On a small crankshaft, a set of caged rollers runs round an eccentric next to a tapered bearing. Something has to stop the cage from wandering toward the bearing.

- Shaft journal: 15.01 mm. All positions are from its axis.
- Eccentric: 26 mm diameter, 1.5 mm off the axis.
- Cage: 30.5 mm inside and 34.5 mm outside, round the eccentric and so also 1.5 mm off. It stands out past the roller ends.
- The space between the eccentric's end and the bearing's inner ring is 1.0 mm, and the bearing clamps whatever fills it.
- When the crank is fitted, this part must pass through a 36 mm bore whose centre is 1.5 mm off the journal.
- The cage's end rubs on it in grease for thousands of hours.
- Needed: 18,000 a year.

A rubbing cage calls for a hard, smooth face, and a flat ring stamped from spring steel strip gives that straight from the press. Tumbling takes off the burr. At 18,000 a year the tool pays.

The outside diameter is a compromise between two limits. The 36 mm bore, 1.5 mm off centre, passes nothing beyond a radius of 18 - 1.5 = 16.5 mm. On the eccentric's high side the cage only begins at 15.25 + 1.5 = 16.75 mm, out of reach. A 32 mm ring reaches 16 mm: it slips through with 0.5 mm to spare and still backs the cage over about two thirds of its circle.

Thickness is 1 mm, the space given. The 15.2 mm bore slides over the journal, since the bearing's clamping holds the washer and no fit is needed.

The model, in CadQuery:

```python
"""Crank washer."""

import cadquery as cq

WASHER_BORE, WASHER_D, WASHER_T = 15.2, 32, 1
bore = WASHER_BORE
d = WASHER_D
thickness = WASHER_T

result = cq.Workplane("XY").circle(d / 2).circle(bore / 2).extrude(thickness)
```
